- Lets a fingertip work the small power switch inside the top end of a pipette's handle.
- Datum: the end edge of the 1 mm circuit board. Distances run outward from that edge, depths from the board face that carries the switch.
- Switch knob: 1.3 mm wide, ends 0.6 mm past the edge, at 0.35 to 1.15 mm depth. It moves 1.5 mm along the edge, at about 2 N. The switch's body ends 0.8 mm inside the edge.
- Cap over it: inner face at 5.7 mm, outer face at 7.0 mm. Its slot is 5.7 mm long, along the edge, and 2.5 mm wide, centred at 1.5 mm depth and on the knob's travel.
- A rib of the cap, 6 mm wide, has its guiding face at 2.7 mm depth.
- Two tabs of the cap, level with the board, lie 0.4 to 1.5 mm past its edge. They are 4.6 mm apart, centred on the knob's travel.
- Inside the cap, 13 mm is free along the edge.
- It must not drop out, and a finger that pushes it inward must not load the knob.
- Ethanol wipes, 15 to 40 °C; 5,000 a year.

The knob ends 6.4 mm below the cap's outer face, so a finger needs an extension that carries sideways motion and nothing else.

The slide is a bar of 3.4 x 2.1 mm that stands 1 mm proud of the cap. At its inner end a 1.5 mm fork straddles the 1.3 mm knob. Two small lugs stop 0.15 mm short of the board's edge, while the fork's floor is 0.3 mm from the knob. An inward push therefore lands on the board.

Wings 8 mm across lie 0.3 mm under the cap and keep the slide in. At either end of its travel the shorter side still reaches about 0.4 mm past the slot. The slot also leaves 0.4 mm beyond the bar there, but the cap's tabs leave only 0.1 mm beyond the lugs, and the fork's play on the knob uses that up. A tab may therefore stop the slide just before the switch's own stop; the knob then has the fork's 0.2 mm of play in which to click home.

Acetal slides well on the cap without grease. The outline is constant through the thickness and the lugs stand on one side, so it is moulded with a straight pull.

The part in CadQuery (millimetres):

```python
"""Power slide.

x runs outward from 0.7 mm inside the board's edge, y along the edge from the knob's middle,
and z toward the board from 1.5 mm depth."""

import cadquery as cq

CAP_TOP = 227.2
CAP_WALL = 1.3
POWER_X = 219.5
BOARD_END = 220.2

under, edge = CAP_TOP - CAP_WALL - 0.3 - POWER_X, BOARD_END + 0.15 - POWER_X
half = [(1.6, 0.75), (0.2, 0.75), (0.2, 1.7), (under - 1, 1.7), (under - 1, 4), (under, 4), (under, 1.7), (under + 2.6, 1.7)]

slide = (
    cq.Workplane("XY")
    .polyline(half + [(x, -y) for x, y in reversed(half)])
    .close()
    .extrude(1.05, both=True)
)

# the board's edge takes an inward push on these
posts = (
    cq.Workplane("XY")
    .pushPoints([(edge + 1.1 / 2, y) for y in (-1.1, 1.1)])
    .rect(1.1, 0.7)
    .extrude(2.3)
)

result = slide.union(posts)
```
